Inside a mower, a motor-driven screw raises and lowers the cutter, and this frame carries the motor and two guide rods. With the plane of its four seats as datum, the seats, each for a 3.9 mm tapping screw, are at ±59 and ±16 mm from the screw's axis; the room's floor is 12 mm below; the motor is a NEMA 17, 34 mm long, with a 22 mm pilot and M3 holes at 31 mm pitch; the rods are 8 mm, 36 mm to each side, tapped M4, and run from 3 to 104 mm up. The carriage weighs up to 14 N, centred 104 mm in front of the rods, and its arm comes down to 29 mm as an end stop; the screw can push with 150 N, the room is dry, and 20,000 are needed a year.

The motor hangs under a raised roof, which saves height: its face is at 24 mm, so the body ends 2 mm above the floor. That makes the frame an inverted tray, moulded in PA6-GF30 with 2.5 mm walls, a 3 mm roof and a flange all round.

The carriage tips the rods with 14 N × 104 mm = 1.5 N m, half on each. I stand them in sockets with 23 mm of straight bore below the lead-in, so the couple is about 32 N. Ribs tie each socket to the long walls. Moulded bores this deep would taper, so one set-up drills both to 8.05 mm, which also keeps them parallel. A screw from below pulls each rod onto its floor.

Round each rod a collar stands 2 mm above the roof. The motor's screw heads are 1.65 mm high, so the arm lands on the collars and not on them.

The part in CadQuery (millimetres):

```python
"""Lift frame. The screw's axis is x = y = 0; z counts from the ground under the mower, so the plane of the four seats is z = 101."""

from math import radians, tan
import cadquery as cq

SIDES = (1, -1)  # left, right
WALL = 2.5
THIN = 2
DRAFT = 1
COVE, RIB_COVE = WALL / 2, 0.8  # radius in the inside corners of mouldings, and at the roots of their ribs
CLEAR_4 = 4.5
CLEAR_3 = 3.4
ROD_X = 36
ROD_Z = (104, 205)
ROD_D = 8
FRAME_SIZE, FRAME_Z, FRAME_SCREWS = (102, 51), (101, 125, 128, 130), (59, 16)
STEPPER_PITCH = 31

low, under_side, top, collar = FRAME_Z


def lean(height, draft=DRAFT):
    return abs(height) * tan(radians(draft))


def corners(x, y, dx, dy):
    return [(x + a * dx, y + b * dy) for a, b in ((-1, -1), (1, -1), (1, 1), (-1, 1))]


def oblong(width, length, radius, grow=0):
    return cq.Sketch().rect(width + 2 * grow, length + 2 * grow).vertices().fillet(radius + grow)


def cone(x, y, root, tip, d, draft=DRAFT):
    """A round post or hole along z, d across at its tip and wider toward its root."""
    return cq.Solid.makeCone(
        d / 2 + lean(tip - root, draft), d / 2, abs(tip - root), cq.Vector(x, y, root), cq.Vector(0, 0, tip - root)
    )


def pins(points, z0, z1, d):
    return cq.Workplane("XY", origin=(0, 0, z0)).pushPoints(points).circle(d / 2).extrude(z1 - z0)


def rib(x, length, root, tip, thick=1.4, draft=0.6):
    grow = lean(tip - root, draft)
    return (
        cq.Workplane("XY", origin=(x, 0, tip))
        .rect(thick, length)
        .workplane(offset=root - tip)
        .rect(thick + 2 * grow, length + 2 * grow)
        .loft(ruled=True)
    )


def frame_body(inset=0):
    height = top - 1.2 * inset - low
    grow = -lean(top - low) - inset
    return (
        cq.Workplane("XY", origin=(0, 0, low))
        .placeSketch(
            oblong(*FRAME_SIZE, 5, grow + lean(height)),
            oblong(*FRAME_SIZE, 5, grow).moved(cq.Location((0, 0, height))),
        )
        .loft(ruled=True)
    )


flange = (
    cq.Workplane("XY", origin=(0, 0, low))
    .placeSketch(oblong(2 * FRAME_SCREWS[0] + 12, FRAME_SIZE[1] + 2 * THIN, 5))
    .extrude(WALL)
)
frame = frame_body().faces(">Z").edges().fillet(COVE + WALL).union(flange)
frame = frame.cut(frame_body(WALL).faces(">Z").edges().fillet(COVE))

for side in SIDES:
    frame = frame.union(cq.Workplane(obj=cone(side * ROD_X, 0, under_side, ROD_Z[0] - WALL, 14)))
    frame = frame.union(cq.Workplane(obj=cone(side * ROD_X, 0, top, collar, 18.5)))

# The inside corners in which walls stand on the flange, and posts and collars on the plate
wall_roots = cq.selectors.BoxSelector(
    (-52, -26, low + WALL - 0.1), (52, 26, low + WALL + 0.1), boundingbox=True
)
post_roots = cq.selectors.BoxSelector(
    (-46, -10, under_side - 0.1), (46, 10, top + 0.1), boundingbox=True
)
frame = frame.edges(wall_roots + post_roots).fillet(COVE)

for x in (ROD_X, -ROD_X):
    frame = frame.union(rib(x, FRAME_SIZE[1] - 3, under_side, ROD_Z[0], 1.6))
frame = (
    frame.edges()
    .filter(
        lambda e: abs(abs(e.Center().x) - ROD_X) < 2
        and ROD_Z[0] + 1 < e.Center().z < under_side - 0.1
    )
    .fillet(RIB_COVE)
)

rods = [(side * ROD_X, 0) for side in SIDES]
frame = frame.cut(pins(rods, ROD_Z[0], collar, ROD_D + 0.05))
frame = frame.cut(pins(rods, ROD_Z[0] - WALL, ROD_Z[0], CLEAR_4))
for x, y in rods:
    frame = frame.cut(cq.Workplane(obj=cone(x, y, collar, collar - 3, ROD_D + 0.05, 12)))

frame = frame.cut(pins([(0, 0)], under_side, top, 22.2))
frame = frame.cut(pins(corners(0, 0, STEPPER_PITCH / 2, STEPPER_PITCH / 2), under_side, top, CLEAR_3))
frame = frame.cut(pins(corners(0, 0, *FRAME_SCREWS), low, low + WALL, CLEAR_4))

result = frame
```
